Design the case of a magnetic position switch for a welding clamp. Its open side faces the cylinder and is filled with resin. Sizes in mm, from the open side's centre; length runs away from the lead.

- Board: 21.7 x 9.1 x 0.8, from -9.3 to +12.4, lying 1.8 deep; full width up to -3.6, and 6.8 wide from -3.1 on, to enter the hood; locating hole 1.3 at +9.5, 0.6 toward the bracket.
- Iron hood over it: 16.6 x 9.2 x 10.4, from -2.8 to +13.8, its roof 11.2 deep, with a 3 hole at the centre for the lamp pipe and a 2.5 hole in line with the board's locating hole.
- Lamp pipe: 2.8 across, at the centre, through the outer wall.
- Lead: 6 across, 6.5 deep; its grommet needs a 7.5 hole through 3.5 of wall.
- Bracket: flat, along one long side. Two M3 screws, 20.5 apart and 14.45 deep, reach 12 into the case, with hot-set inserts 4 x 6.

Weld spatter, and 100 N when someone lifts by it. 8,000 a year.

The case is moulded in PBT-GF30 V0, which is stiff, doesn't feed a flame and keeps its shape as inserts go in hot.

It measures 31 x 12.5 x 18 mm with 1.5 mm walls. The room is full size down to the hood's roof at 11.2 mm. Beyond that, only a 13 mm well for the lamp goes deeper. The solid corners on either side hold the inserts, with about 1.75 mm of plastic toward the well. The screw holes run on through the case, so the screws can't bottom.

Two ribs and a post carry the board at its depth, and a 1.2 mm peg on the post locates it.

A boss 2 mm long thickens the lead's wall to the grommet's 3.5 mm.

The room has 0.6 degrees of draft. The bracket's side and the lead's end stay square outside, and the other two sides take the draft. Slides form the screw holes and the outlet.

The part in FreeCAD (millimetres):

```python
"""Switch case."""

import FreeCAD as App
import Part
from FreeCAD import Vector
from math import radians, tan

LEAD_IN = 0.5
FIXING_X = 51.5
FIXING_PITCH = 20.5
FIXING_CLEAR = 3.4
SWITCH_L, SWITCH_W, SWITCH_H, SWITCH_FACE = 31, 12.5, 18, 37.05
OUTLET_Z, OUTLET_D, OUTLET_L, OUTLET_BORE = 6.5, 11, 2, 7.5
CASE_WALL, CASE_ROOM, WELL_L, LENS_D, MOULD_DRAFT = 1.5, 11.2, 13, 3, 0.6
INSERT_D, INSERT_L = 4, 6
BOARD_T = 0.8
BOARD_Z = 1.8
RIB_X, RIB_T, RIB_GAP = -3.9, 1, 7.4  # the board lies on two ribs and a post, whose peg places it
POST_AT = (9.5, 0.6)
POST_D = 2
PEG_D = 1.2
PEG_L = 1.2
SHEATH_END_X = -8.5


def slope(angle):
    return tan(radians(angle))


def rectangle(x, y, z, length, width):
    """A rectangular wire centred on x, y."""
    a, b = length / 2, width / 2
    return Part.makePolygon([
        Vector(x - a, y - b, z),
        Vector(x + a, y - b, z),
        Vector(x + a, y + b, z),
        Vector(x - a, y + b, z),
        Vector(x - a, y - b, z),
    ])


def rounded_rectangle(z, length, width, radius):
    """A wire with rounded corners, centred on the Z axis."""
    a, b = length / 2 - radius, width / 2 - radius
    arcs = []
    for i, (x, y) in enumerate([(a, b), (-a, b), (-a, -b), (a, -b)]):
        circle = Part.Circle(Vector(x, y, z), Vector(0, 0, 1), radius)
        arcs.append(Part.ArcOfCircle(circle, radians(90 * i), radians(90 * (i + 1))))
    edges = []
    for arc, following in zip(arcs, arcs[1:] + arcs[:1]):
        edges.append(arc.toShape())
        edges.append(Part.LineSegment(arc.EndPoint, following.StartPoint).toShape())
    return Part.Wire(edges)


def drafted_room(z, length, width, height, draft):
    """A rounded room that narrows upwards, with a filleted ceiling."""
    inset = height * slope(draft)
    top = z + height
    room = Part.makeLoft([
        rounded_rectangle(z, length, width, 0.7),
        rounded_rectangle(top, length - 2 * inset, width - 2 * inset, 0.7 - inset),
    ], True, True)
    return room.makeFillet(0.4, [e for e in room.Edges if e.CenterOfMass.z > top - 0.01])


def case_room():
    """The room in the switch case, with the lamp's well between the screws."""
    width = SWITCH_W - 2 * CASE_WALL
    room = drafted_room(0, SWITCH_L - 2 * CASE_WALL, width, CASE_ROOM, MOULD_DRAFT)
    well = drafted_room(CASE_ROOM, WELL_L, width - 1.4, SWITCH_H - CASE_WALL - CASE_ROOM, 2 * MOULD_DRAFT)
    room = room.fuse(well).removeSplitter()

    # the board's seats
    seat_z = BOARD_Z + BOARD_T
    seat_h = SWITCH_H - seat_z
    spread = seat_h * slope(MOULD_DRAFT)
    seats = []
    for side in (-1, 1):
        y = side * (RIB_GAP + CASE_WALL) / 2
        seats.append(Part.makeLoft([
            rectangle(RIB_X, y, seat_z, RIB_T, CASE_WALL),
            rectangle(RIB_X, y, SWITCH_H, RIB_T + 2 * spread, CASE_WALL + 2 * spread),
        ], True, True))
    seats.append(Part.makeCone(POST_D / 2, POST_D / 2 + spread, seat_h, Vector(*POST_AT, seat_z)))
    peg = Part.makeCone(PEG_D / 2 - 0.1, PEG_D / 2, PEG_L, Vector(*POST_AT, seat_z - PEG_L))
    return room.cut(seats).cut(peg)


def case_screw_holes():
    holes = []
    for x in (-FIXING_PITCH / 2, FIXING_PITCH / 2):
        base = Vector(x, SWITCH_W / 2, FIXING_X - SWITCH_FACE)
        inward = Vector(0, -1, 0)
        holes.append(Part.makeCylinder(INSERT_D / 2, INSERT_L + LEAD_IN, base, inward))
        holes.append(Part.makeCone(FIXING_CLEAR / 2 + 0.15, FIXING_CLEAR / 2, SWITCH_W, base, inward))
    return holes[0].multiFuse(holes[1:])


def case_block():
    """Square to the bracket and at the outlet, drafted on the other two sides."""
    lean = SWITCH_H * slope(MOULD_DRAFT)
    block = Part.makeLoft([
        rectangle(0, 0, 0, SWITCH_L, SWITCH_W),
        rectangle(-lean / 2, lean / 2, SWITCH_H, SWITCH_L - lean, SWITCH_W - lean),
    ], True, True)
    outlet = Part.makeCone(OUTLET_D / 2, OUTLET_D / 2 - 0.2, OUTLET_L,
                           Vector(-SWITCH_L / 2, 0, OUTLET_Z), Vector(-1, 0, 0))
    return block.fuse(outlet).removeSplitter()


case = case_block()
case = case.cut(case_room())
case = case.cut(case_screw_holes())
case = case.cut(Part.makeCylinder(OUTLET_BORE / 2, SWITCH_L,
                                  Vector(SHEATH_END_X, 0, OUTLET_Z), Vector(-1, 0, 0)))
case = case.cut(Part.makeCylinder(LENS_D / 2, 2 * SWITCH_H))

result = case.removeSplitter()
Part.show(result)
```
